Turning this screw sets an air regulator's pressure: it drives a nut down on to a spring. Heights are from the underside of a thrust washer that takes the screw's upward push.

- Washer: bore 12, 1.5 thick. Above it a plastic roof, 4.5 thick, bore 12.2; the screw goes in from below.
- Nut: M8 left hand, 9.5 high, kept from turning. Its top runs from -2.5 to -16.25. A 12 mm washer on an M4 x 8 screw ends its travel.
- Knob: hexagonal bore, 10.3 to 10.4 across flats, covering +6 to +14 when locked and 4 mm higher when pulled.
- An O-ring 7.5 x 1.8 must spring out just above the locked knob's bore.
- A cap with an M5 stud 10 long seats at +18.
- 1,418 N thrust, 2.5 N m; the setting must not creep back.
- Yearly need: 60,000.

A long stepped pin with one wide collar is a cold-heading shape. At 60,000 a year, heading from C10C wire wastes far less metal than turning from 18 mm bar. The left-hand thread is rolled; the O-ring groove and both tapped ends follow on a lathe, then zinc plating.

The collar, 18 mm across and 2.5 mm thick, bears on the washer. The journal is 11.9 mm. The drive hexagon is 10 mm across flats and 11.55 across corners, so it passes through the bearing.

M8 x 1.25 has a lead angle of 3.2°, well under a greased thread's friction angle of about 8°, so it holds its setting. Beside the M4 thread the shank keeps 20 mm²: 1,418/20 = 71 MPa at most.

The groove's centre is at +14.3 mm, so the ring rests on the edge of the locked knob's bore. Its 7.5 mm root surrounds the M5 thread. If all 2.5 N m crossed it, shear would be 38 MPa.

The model, in FreeCAD:

```python
"""Adjusting screw. Origin: the collar's bearing face."""

from math import cos, radians, sin, tan

import FreeCAD as App
import Part
from FreeCAD import Vector

M8, M8_PITCH = 8, 1.25  # left hand
M5 = 5
M5_DRILL = 4.2
M4 = 4
M4_DRILL = 3.3
BODY_END = 28
TOWER_H = 58
ROOF_T = 4.5
JOURNAL_D = 12
KNOB_Z = 35.5
KNOB_H = 65
PULL = 4
CAP_T = 2.5
DRIVE_AF = 10
COLLAR_D = 18
COLLAR_T = 2.5
THRUST_T = 1.5
JOURNAL_H = 4.8
DETENT = (7.5, 1.8)
DETENT_GROOVE_W = 2
NUT_H = 9.5
TURNS = 11  # backed off, the spring may be 0.7 mm too long before the outlet passes the lowest setting, 0.5 bar
CAP_THREAD, CAP_HOLE, END_THREAD, END_HOLE = 11.3, 12.6, 8.5, 10.5
NUT_TRAVEL = TURNS * M8_PITCH
ROOF_Z = BODY_END + TOWER_H
SCREW_Z = ROOF_Z - ROOF_T - THRUST_T
CAP_Z = KNOB_Z + KNOB_H - CAP_T
HEAD_H, SHANK_END = CAP_Z - SCREW_Z, COLLAR_T + NUT_H + NUT_TRAVEL
DETENT_AT = HEAD_H - PULL + 0.3  # the ring lies on the ramp at the top of the locked knob's bore


def section(*corners):
    """A closed outline from corners (radius, height)."""
    points = [Vector(x, 0, z) for x, z in corners]
    return Part.Face(Part.makePolygon(points + points[:1]))


def hexagon(across_flats):
    radius = across_flats / 2 / cos(radians(30))
    points = [Vector(radius * cos(radians(60 * i)), radius * sin(radians(60 * i)), 0) for i in range(6)]
    return Part.Face(Part.makePolygon(points + points[:1]))


def lean(length, degrees=0.6):
    """How far a drafted wall moves over its length."""
    return length * tan(radians(degrees))


def tapped_hole(d, drill, thread, depth, point=140):
    """A blind tapped hole from z = 0 down, with its countersink and the drill's point."""
    outline = section((0, 0), (d / 2 + 0.2, 0), (d / 2, -0.2), (d / 2, -thread), (drill / 2, -thread), (drill / 2, -depth),
                      (0, -depth - lean(drill / 2, 90 - point / 2)))
    return outline.revolve(Vector(0, 0, 0), Vector(0, 0, 1), 360)


journal, blank = JOURNAL_D / 2 - 0.05, (M8 - 0.65 * M8_PITCH) / 2
screw = section((0, -SHANK_END), (M8 / 2, -SHANK_END), (M8 / 2, -COLLAR_T - M8_PITCH), (blank, -COLLAR_T - M8_PITCH), (blank, -COLLAR_T),
                (COLLAR_D / 2, -COLLAR_T), (COLLAR_D / 2, 0), (journal, 0), (journal, JOURNAL_H), (0, JOURNAL_H))
screw = screw.revolve(Vector(0, 0, 0), Vector(0, 0, 1), 360)
rims = [e for e in screw.Edges if isinstance(e.Curve, Part.Circle) and abs(e.Curve.Radius - COLLAR_D / 2) < 1e-6]
screw = screw.makeFillet(0.4, rims)
screw = screw.fuse(hexagon(DRIVE_AF).extrude(Vector(0, 0, HEAD_H))).removeSplitter()

groove_base = Vector(0, 0, DETENT_AT - DETENT_GROOVE_W / 2)
groove = Part.makeCylinder(JOURNAL_D / 2, DETENT_GROOVE_W, groove_base)
groove = groove.cut(Part.makeCylinder(DETENT[0] / 2, DETENT_GROOVE_W, groove_base))
screw = screw.cut(groove)

cap_hole = tapped_hole(M5, M5_DRILL, CAP_THREAD, CAP_HOLE, 118)
screw = screw.cut(cap_hole.translated(Vector(0, 0, HEAD_H)))
end_hole = tapped_hole(M4, M4_DRILL, END_THREAD, END_HOLE, 118)
end_hole = end_hole.rotated(Vector(0, 0, 0), Vector(1, 0, 0), 180)
screw = screw.cut(end_hole.translated(Vector(0, 0, -SHANK_END)))

result = screw.removeSplitter()
Part.show(result)
```
